- Joins a soldered winding end to a screwed wire or link. Datum: screw axis, at the moulded seat.
- Screw: M3.5, 0.8 N m, into a brass insert flush with the seat.
- Seat: a channel 7.4 mm wide in a nylon board. The board's front edge is 4.1 mm ahead of the axis.
- Behind, 5.3 mm from the axis, a 4.3 x 1.5 mm slot goes down through the 3.3 mm deck; its underside is open. In its top 1 mm the slot reaches 1 mm further toward the axis, as room for a bend.
- The coil former's flange lies 9.8 mm below the seat.
- Winding ends are thin copper or a stiff lead, brought up under the board to its front. They need a hold before soldering.
- Current up to 6.25 A.
- Quantity: 120,000 a year, six a transformer.

Brass C260 bends and stakes without cracking, and tin makes it easy to solder. The part is stamped from 1.21 mm strip.

A 6.8 x 7.4 mm plate with a 4 mm hole lies in the channel, with 0.3 mm of play a side. In front, a 4 mm tab bends down over the board's edge and ends 8.4 mm below the seat, 1.4 mm above the flange. Its neck narrows to 2.2 mm, so a wire wrapped there stays put for soldering. At the neck, 6.25 A over 2.2 x 1.21 mm is 2.3 A/mm².

Behind, a tang bends down through the slot and stands 1.2 mm out below the deck. That end is spread to 5.2 x 2.2 mm, wider than the slot, and holds the terminal when its screw is out.

CAD program (FreeCAD, mm):

```python
"""Terminal."""

import math

import FreeCAD as App
import Part
from FreeCAD import Vector

DECK_UNDER = 6.5
SEAT_Z = 9.8
TERMINAL_T, TERMINAL_R, TERMINAL_W, TERMINAL_L = 1.21, 1, 6.8, 7.4
TAB_W, TAB_FLAT, NECK_W, NECK_AT, TIP_W, TIP_L = 4, 7.4, 2.2, 2.8, 3.2, 1.4
TANG_FLAT = 3.5
TERMINAL_HOLE = 4
STAKE_W = 5.2
STAKE_T = 2.2
TANG_Y = TERMINAL_L / 2 + TERMINAL_R + TERMINAL_T / 2


def tab_corners():
    """One side of the solder tab as (half width, distance from its tip): the lead is wrapped round the neck."""
    return [(0.4, 0), (TIP_W / 2, TIP_L), (TIP_W / 2, NECK_AT), (NECK_W / 2, NECK_AT + 0.6), (NECK_W / 2, NECK_AT + 1.4), (TAB_W / 2, NECK_AT + 2.2)]


def point(y, z):
    return Vector(-TAB_W / 2, y, z)


def line(a, b):
    return Part.LineSegment(point(*a), point(*b)).toShape()


def bend(a, b, side, radius):
    """Quarter arc from a to b, at the tab's end (side -1) or the tang's (side 1)."""
    d = radius * math.sqrt(0.5)
    middle = point(side * (TERMINAL_L / 2 + d), -TERMINAL_R + d)
    return Part.Arc(point(*a), middle, point(*b)).toShape()


staked = True

tip = -TERMINAL_R - TAB_FLAT
tang_end = -TERMINAL_R - TANG_FLAT
outer = TERMINAL_R + TERMINAL_T
half = TERMINAL_L / 2
profile = [
    (-half - outer, tip),
    (-half - outer, -TERMINAL_R),
    (-half, TERMINAL_T),
    (half, TERMINAL_T),
    (half + outer, -TERMINAL_R),
    (half + outer, tang_end),
    (half + TERMINAL_R, tang_end),
    (half + TERMINAL_R, -TERMINAL_R),
    (half, 0),
    (-half, 0),
    (-half - TERMINAL_R, -TERMINAL_R),
    (-half - TERMINAL_R, tip),
]
wire = Part.Wire([
    line(profile[0], profile[1]),
    bend(profile[1], profile[2], -1, outer),
    line(profile[2], profile[3]),
    bend(profile[3], profile[4], 1, outer),
    line(profile[4], profile[5]),
    line(profile[5], profile[6]),
    line(profile[6], profile[7]),
    bend(profile[7], profile[8], 1, TERMINAL_R),
    line(profile[8], profile[9]),
    bend(profile[9], profile[10], -1, TERMINAL_R),
    line(profile[10], profile[11]),
    line(profile[11], profile[0]),
])
strip = Part.Face(wire).extrude(Vector(TAB_W, 0, 0))

side = [(x, tip + z) for x, z in tab_corners()] + [(TAB_W / 2, tip)]
notches = []
for sign in (1, -1):
    corners = [Vector(sign * x, 0, z) for x, z in side]
    outline = Part.makePolygon(corners + [corners[0]])
    notches.append(Part.Face(outline).extrude(Vector(0, -TERMINAL_L, 0)))

plate = Part.makeBox(TERMINAL_W, TERMINAL_L, TERMINAL_T, Vector(-TERMINAL_W / 2, -TERMINAL_L / 2, 0))
upright = [e for e in plate.Edges if abs(e.tangentAt(e.FirstParameter).z) > 0.9]
plate = plate.makeFillet(TERMINAL_T / 2, upright)

terminal = strip.cut(notches[0]).cut(notches[1]).fuse(plate).removeSplitter()
terminal = terminal.cut(Part.makeCylinder(TERMINAL_HOLE / 2, TERMINAL_T + 2, Vector(0, 0, -1)))

if staked:  # the tang's end is spread under the deck
    proud = TERMINAL_R + TANG_FLAT + DECK_UNDER - SEAT_Z
    stake_h = proud * TAB_W * TERMINAL_T / (STAKE_W * STAKE_T)
    under = DECK_UNDER - SEAT_Z
    x, y = -STAKE_W / 2, TANG_Y - STAKE_T / 2
    terminal = terminal.cut(Part.makeBox(STAKE_W, STAKE_T, proud, Vector(x, y, under - proud)))
    terminal = terminal.fuse(Part.makeBox(STAKE_W, STAKE_T, stake_h, Vector(x, y, under - stake_h)))

result = terminal.removeSplitter()
Part.show(result)
```
